Hollow motor shaft for a robot joint, 1,500 a year, 4,140 rpm, 1.0 N m peak. From its front face:

- Front: a gear cam with a 29 mm collar, 2.5 mm deep, and six M2 screws on a 24.5 mm circle. It must run true to the bearings.
- Inside the mouth: a seal, 21 mm outside, 3 mm wide. A 14.97 mm tube runs through the whole shaft, at another speed.
- 7 mm: lip of a 22 mm seal, 21.4 mm when free. The shaft enters it rear end first.
- 11 to 15 and 41 to 45 mm: bearings, 20 mm bore. Between them the rotor's carrier, with a 2 × 2 × 8 mm key centred at 36 mm.
- 45 to 53 mm: brake hub, 20 mm bore with a flat 9.5 mm from the axis, 0.5 N m.
- 53 to 57 mm: nut M20 × 0.5, which clamps all these forward with 4 kN.
- 58 to 64.7 mm: encoder carrier, 19 mm bore, slides for setting; its magnet ring begins at 64.7 mm.

All but the cam and the inner seal goes on from the rear, so the diameters step down that way: flange 28.99, seal land 22, journal 19.99, tail 18.98 mm. The 16 mm bore leaves 0.5 mm round the tube, 2 mm of wall at the journal and 0.8 mm under the keyway. That thin wall and the seal lip call for 42CrMo4. The weakest ring, the thread relief at 19.2 mm, has 88 mm², so 4 kN gives 45 MPa.

The shaft is turned, threaded and milled soft, and the seal's land is hardened. Cam pilot and face, land, journal and tail are then ground in one holding, which keeps cam and bearings on one axis. No wheel can grind a sharp corner between journal and clamping shoulder, and the bearing's own corner clears only some 0.2 mm. So the journal has an undercut there, 1 mm wide and 0.2 mm deep, in which the wheel runs out. The bearing keeps 3 mm of its 4 mm seat, and the ring under the undercut keeps 100 mm², more than the thread relief.

The clamping shoulder at 11 mm is flat out to 21.4 mm, the free lip's bore. From there a 0.8 mm long cone leads the lip up to its land without cutting it. The tail ends at 64.2 mm, so the magnet ring can be set 0.5 mm forward.

The model, in build123d:

```python
"""Rotor shaft."""

import math
from build123d import *

RING_Z = 13
RING_W = 13
FLEX_T = 3.5
HOUSING_L = 23
SHIELD_L = 10.5  # the bearing plate
CASE_L = 11.5  # the brake housing
FLEX_Z = RING_Z + RING_W
HOUSING_Z = FLEX_Z + FLEX_T
SHIELD_Z = HOUSING_Z + HOUSING_L
CASE_Z = SHIELD_Z + SHIELD_L
COVER_Z = CASE_Z + CASE_L
EDGE = 0.3
LEAD_IN = 0.5  # the cone at the thread's rear end, where the nut goes on
TRUE_FIT = 0.01  # at the bearings and the cam's collar, which must run true to each other
PILOT_FIT = 0.02  # at the tail, where the encoder carrier slides
SEAM = 0.1  # the cam screws' holes are countersunk this far beyond their radius


def around(count, start=0):
    return [start + k * 360 / count for k in range(count)]


def polar(radius, angle):
    return radius * math.cos(math.radians(angle)), radius * math.sin(math.radians(angle))


CAM_Z = 5.5
CAM_W = 6
CAM_FLANGE_T = 1
CAM_PILOT = 29
CAM_PCD = 24.5
CAM_ANGLES = around(6)
SHAFT_BEARING = (20, 27, 4)  # 6704-2RS
SHAFT_SEAL = (22, 28, 4)
TUBE_SEAL = (15, 21, 3)
LIP_GRIP = 0.6
FRONT_SEAT = -6
FRONT_BEARING_Z = HOUSING_Z + FRONT_SEAT
REAR_SEAT = 1
REAR_BEARING_Z = SHIELD_Z + REAR_SEAT
HUB_L = 8
POST_L = 5
HUB_Z = REAR_BEARING_Z + SHAFT_BEARING[2]
BOARD_Z = COVER_Z + POST_L
MAGNET_RING_T = 1
CHIP_H = 0.9
READ_GAP = 0.4
SETTING = 0.5
MOTOR_RING_Z = BOARD_Z - CHIP_H - READ_GAP - MAGNET_RING_T
TAIL_D = 19
NUT_L = 4
NUT_PITCH = 0.5
NUT_Z = HUB_Z + HUB_L
SHAFT_Z = CAM_Z + CAM_W + CAM_FLANGE_T
SHAFT_D, SHAFT_BORE, SHAFT_L = SHAFT_BEARING[0], 16, MOTOR_RING_Z - SETTING - SHAFT_Z
JOURNAL_D, SHAFT_FLANGE_D = SHAFT_D - TRUE_FIT, CAM_PILOT - TRUE_FIT
SHAFT_FLANGE_T, SHAFT_ROOT, MOUTH_DEPTH = 5, 0.6, 3.5
SHAFT_SHOULDER = FRONT_BEARING_Z - SHAFT_Z
ABUTMENT_D, LIP_RAMP = SHAFT_SEAL[0] - LIP_GRIP, 0.8  # the shoulder is flat out to the free lip's bore; from there a cone leads the lip onto its land
RELIEF_D, RELIEF_W = 19.2, 1.1
UNDERCUT_D, UNDERCUT_W = JOURNAL_D - 0.4, 1  # in the journal at the clamping shoulder, where the grinding wheel runs out
THREAD_Z, TAIL_Z = NUT_Z - SHAFT_Z - NUT_PITCH, NUT_Z + NUT_L - SHAFT_Z
FLAT_R, FLAT_Z = TAIL_D / 2, HUB_Z - SHAFT_Z - EDGE  # the flat that drives the brake's hub
SHAFT_OUT = [(SHAFT_FLANGE_D, 0, EDGE), (SHAFT_FLANGE_D, SHAFT_FLANGE_T, EDGE), (SHAFT_SEAL[0], SHAFT_FLANGE_T, SHAFT_ROOT), (SHAFT_SEAL[0], SHAFT_SHOULDER - LIP_RAMP),
             (ABUTMENT_D, SHAFT_SHOULDER), (UNDERCUT_D, SHAFT_SHOULDER), (UNDERCUT_D, SHAFT_SHOULDER + UNDERCUT_W), (JOURNAL_D, SHAFT_SHOULDER + UNDERCUT_W), (JOURNAL_D, TAIL_Z - LEAD_IN), (TAIL_D - PILOT_FIT, TAIL_Z), (TAIL_D - PILOT_FIT, SHAFT_L, EDGE)]
SHAFT_IN = [(TUBE_SEAL[1], 0, EDGE), (TUBE_SEAL[1], MOUTH_DEPTH), (SHAFT_BORE, MOUTH_DEPTH, EDGE), (SHAFT_BORE, SHAFT_L, EDGE)]
SHAFT_RELIEF = (RELIEF_D, THREAD_Z - RELIEF_W, RELIEF_W)  # floor diameter, front wall, width
KEY_W = 2
KEY_H = 2
KEY_L = 8
KEY_SHAFT_DEPTH = 1.2
KEY_FLOOR = SHAFT_D / 2 - KEY_SHAFT_DEPTH
KEY_Z = SHIELD_Z - KEY_L / 2  # the key's middle; it stands in line with the flat
FLIP = Rot(180, 0, 0)


def corners(outside, inside):
    """The closed outline as (radius, z), with its chamfers."""
    loop, points = outside + inside[::-1], []
    for k, (d, z, *cut) in enumerate(loop):
        for near in (loop[k - 1], loop[(k + 1) % len(loop)]) if cut else ():
            run = math.hypot((near[0] - d) / 2, near[1] - z)
            points.append((d / 2 + (near[0] - d) / 2 * cut[0] / run, z + (near[1] - z) * cut[0] / run))
        if not cut:
            points.append((d / 2, z))
    return points


def section(outside, inside):
    """Half the section of a turned piece."""
    with BuildSketch(Plane.XZ) as sketch:
        with BuildLine():
            Polyline(*corners(outside, inside), close=True)
        make_face()
    return sketch.sketch


def band(d0, d1, z, width, edge=0):
    """Half the section of a plain ring or a groove."""
    cut = (edge,) if edge else ()
    return section([(d1, z, *cut), (d1, z + width, *cut)], [(d0, z, *cut), (d0, z + width, *cut)])


def rear(pcd, angles, z):
    """Places on a face that looks to the rear."""
    return [Location((*polar(pcd / 2, a), z)) for a in angles]


def front(pcd, angles, z):
    """Places on a face that looks to the front."""
    return [place * FLIP for place in rear(pcd, angles, z)]


with BuildPart() as shaft:
    revolve(section(SHAFT_OUT, SHAFT_IN), Axis.Z)
    revolve(band(SHAFT_RELIEF[0], SHAFT_FLANGE_D, *SHAFT_RELIEF[1:]), Axis.Z, mode=Mode.SUBTRACT)
    with Locations(front(CAM_PCD, CAM_ANGLES, 0)):
        CounterSinkHole(1, 1 + SEAM, SHAFT_FLANGE_T, 90)
    with Locations((FLAT_R, 0, FLAT_Z)):
        Box(SHAFT_D, SHAFT_D, SHAFT_L, align=(Align.MIN, Align.CENTER, Align.MIN), mode=Mode.SUBTRACT)
    with BuildSketch(Plane.YZ.offset(KEY_FLOOR)):
        with Locations((0, KEY_Z - SHAFT_Z)):
            SlotOverall(KEY_L, KEY_W, rotation=90)
    extrude(amount=KEY_H, mode=Mode.SUBTRACT)

result = shaft.part
```
